- Visible side of a battery cabinet, left or right. It also braces the frame against racking and must be earthed through its screws.
- Datum: middle of the frame's depth, at the middle of the screw rows.
- The frame is 800 mm deep and takes M6 screws 381.5 mm to front and rear, at heights of 0, ±432 and ±864 mm.
- Rivet heads, 13 mm across and 3 mm high, stand on the frame 906 mm down and 380.5 mm to front and rear.
- It covers from 930 mm down to 937 mm up.
- A rear panel's edge lies 9 mm in from the panel's outer face.
- On one side of the cabinet, hinge brackets 100 mm high sit at the front corner, at heights of ±740 mm.
- Dry room; 2,000 a year.

The panel is seen, so it is smooth DC01 sheet, 1.5 mm thick, laser cut, bent and powder coated. The screw seats are masked, to bond it to the frame.

Front and rear edges turn 8 mm round the corners. This hides the cut edge, stiffens it and stops 1 mm short of the rear panel. The returns are 802 mm apart inside, so the panel drops over the 800 mm frame with 1 mm at each end. Their lower ends are chamfered by 4 mm as a lead-in.

The hinge brackets would foul the return, so it is notched for 104 mm at both heights. Both returns have the notches. The panel is then the same front to rear, and one piece fits either side.

Ten 8 mm holes take the M6 screws with play for the frame's tolerance. Two 16 mm windows let the panel lie flat round the rivet heads.

The part in build123d (millimetres):

```python
"""Side panel. Fits either side, so both flanges are notched for the hinges."""

from build123d import *

X = Vector(1, 0, 0)
Z = Vector(0, 0, 1)
UP = (Align.CENTER, Align.CENTER, Align.MIN)
BOTH = (-1, 1)
PANEL_HOLE = 8  # for M6, with play for the frame's tolerance
RELIEF = 0.5  # how far the notches run past the bend into the flat sheet
DEPTH = 830
HEIGHT = 1970
SKIN = 1.5
DOOR_DEPTH = 21
DOOR_GAP = 4
SKIN_Z = 103  # lower edge of door and panels
MID_Z = 1033  # middle of the screw rows, the hinges and the handle
BODY_Y = (DEPTH - DOOR_DEPTH - DOOR_GAP) / 2
RETURN_PLAY = 1  # between the frame and each return of a side panel
FRAME_Y = BODY_Y - SKIN - RETURN_PLAY
SIDE_RETURN = 8
SCREW_INSET, RIVET_INSET = 18.5, 19.5  # from the frame's corner
SCREW_Y = FRAME_Y - SCREW_INSET
SCREW_ROWS = [432 * k for k in range(-2, 3)]  # about MID_Z
RIVET_Z = 127
RIVET_WINDOW = 16
HINGE_RISE, HINGE_NOTCH = 740, 104


def facing(points, way):
    """A place at each point, with its z along way."""
    return [Plane(point, z_dir=way).location for point in points]


def holes(mouths, way, d, depth):
    """Holes in the part that is being built."""
    with Locations(*facing(mouths, way)):
        Cylinder(d / 2, depth, align=UP, mode=Mode.SUBTRACT)


def folded(points, t, r=None):
    """The section of a sheet bent square, inside radius r or else t: one face runs through the points, and the metal lies to its left."""
    r = r or t
    near = [Vector(point) for point in points]
    left = [Z.cross(b - a).normalized() * t for a, b in zip(near, near[1:])]
    far = [point + a + b for point, a, b in zip(near, [Vector(), *left], [*left, Vector()])]
    with BuildSketch() as section:
        Polygon(*near, *reversed(far), align=None)
        for p, q, a, b in zip(near[1:], far[1:], left, left[1:]):
            outer, inner = (p, q) if a.cross(b).Z > 0 else (q, p)
            fillet(section.vertices().sort_by_distance(inner)[0], r)
            fillet(section.vertices().sort_by_distance(outer)[0], r + t)
    return section.sketch


section = folded([(SIDE_RETURN, BODY_Y), (0, BODY_Y), (0, -BODY_Y), (SIDE_RETURN, -BODY_Y)], SKIN)
with BuildPart() as panel:
    extrude(Plane.XY.offset(SKIN_Z - MID_Z) * section, HEIGHT - SKIN_Z, dir=Z)
    with Locations(*[(0, sy * BODY_Y, sz * HINGE_RISE) for sy in BOTH for sz in BOTH]):
        Box(2 * SIDE_RETURN, 2 * (2 * SKIN + RELIEF), HINGE_NOTCH, mode=Mode.SUBTRACT)
    tips = panel.edges().filter_by(Axis.Y).group_by(Axis.X)[-1].group_by(Axis.Z)
    chamfer(tips[0] + tips[2] + tips[4], 4)  # a lead-in at the lower end of each length of flange
    holes([(0, s * SCREW_Y, z) for s in BOTH for z in SCREW_ROWS], X, PANEL_HOLE, SKIN)
    holes([(0, s * (FRAME_Y - RIVET_INSET), RIVET_Z - MID_Z) for s in BOTH], X, RIVET_WINDOW, SKIN)

result = panel.part
```
